This plate closes the right end of a beam and gives two sheet covers something to screw to. Datum: front outer face of the front cover and underside of the beam; y rear, z up.

- Beam end: M4 threads, 12 mm deep, at (y, z) 30, 5.5; 120, 5.5; and 49, 94.
- Front cover: inside face at y 1.2. Its side wing, 22 mm deep and bent to an inside radius of 1.2 mm, lies on the plate's outer face 6 mm from the beam's end, with 3.4 mm holes at y 16, z 40 and 105.
- Rear cover: inside faces at y 132.8 and z 118.8, with 3.4 mm holes in its top at y 32 and 115, centred 3 mm from the beam's end.
- Load: the covers and a hand leaning on them.
- The outer face is visible. 200 a year.

The top cover's screws enter the plate's edge, and that decides the construction. Bent sheet would need flanges and nuts inside a crowded beam. A solid 6 mm plate takes M3 threads straight into its edge, 7 mm deep, with 1.5 mm of metal on either side.

I mill it from 6061. Its outline, from y 1.2 to 132.8 and up to z 118.8, fills the space inside both covers, so their edges are backed all the way round. The two upper corners are rounded to 2 mm. The upright edge between the front and the outer face has a 1.5 mm chamfer at 45° over its whole height. A square edge would strike the inside of the front cover's bend and hold the cover up to 1.2 mm off its seat; the chamfer reaches 0.3 mm past the bend on both faces.

Three countersunk M4 screws hold it to the beam. Their heads finish flush, since this face is seen, and they lie clear of the front cover's wing. Two M3 threads go through the plate for that wing. Powder coating matches it to the sheet parts.

The model, in FreeCAD:

```python
"""Right end plate."""

import FreeCAD as App
import Part
from FreeCAD import Vector

PITCH = {3: 0.5, 4: 0.7, 5: 0.8, 6: 1.0, 8: 1.25}
TAP_DRILL = {3: 2.5, 4: 3.3, 5: 4.2, 6: 5.0, 8: 6.8}
CLEAR = {3: 3.4, 4: 4.5, 5: 5.5, 6: 6.6, 8: 9}
THIN = 1.2


def grid(xs, ys):
    return [(x, y) for x in xs for y in ys]


RIGHT = Vector(1, 0, 0)
UP = Vector(0, 0, 1)
BEAM_H = 120
END_T = 6
BEAM_D = 134
END_SCREWS = [(30, 5.5), (120, 5.5), (49, 94)]  # y, z
END_FRONT_SCREWS, END_TOP_SCREWS = grid((16,), (40, 105)), (32, 115)
BEND_CHAMFER = 1.5  # clears the front cover's bend, 1.2 inside radius


def on(way, level, spots):
    """Places on the face that looks along way; level is its coordinate, spots are the other two."""
    k = [abs(v) for v in way].index(1)
    return [(Vector(*spot[:k], level, *spot[k:]), way) for spot in spots]


def drill(part, places, d, depth):
    return part.cut([Part.makeCylinder(d / 2, depth, point, way * -1) for point, way in places])


def tap(part, places, m, depth):
    """Blind threads; the tap drill goes three pitches further."""
    part = drill(part, places, TAP_DRILL[m], depth + 3 * PITCH[m])
    return drill(part, places, m, depth)


def countersink(part, places, m, through):
    part = drill(part, places, CLEAR[m], through)
    return part.cut([Part.makeCone(1.12 * m, m / 2, 0.62 * m, point, way * -1) for point, way in places])


front, rear, top = THIN, BEAM_D - THIN, BEAM_H - THIN
plate = Part.makeBox(END_T, rear - front, top, Vector(-END_T / 2, front, 0))
corners = [e for e in plate.Edges if abs(e.Length - END_T) < 0.01 and e.CenterOfMass.z > top - 0.01]
plate = plate.makeFillet(2, corners)

bend = [
    Vector(END_T / 2 - BEND_CHAMFER, front, 0),
    Vector(END_T / 2, front, 0),
    Vector(END_T / 2, front + BEND_CHAMFER, 0),
]
# straight up the front outer edge only
plate = plate.cut(Part.Face(Part.makePolygon(bend + bend[:1])).extrude(Vector(0, 0, top)))

plate = countersink(plate, on(RIGHT, END_T / 2, END_SCREWS), 4, END_T)
plate = drill(plate, on(RIGHT, END_T / 2, END_FRONT_SCREWS), 3, END_T)
plate = tap(plate, on(UP, top, grid((0,), END_TOP_SCREWS)), 3, 7)

result = plate
Part.show(result)
```
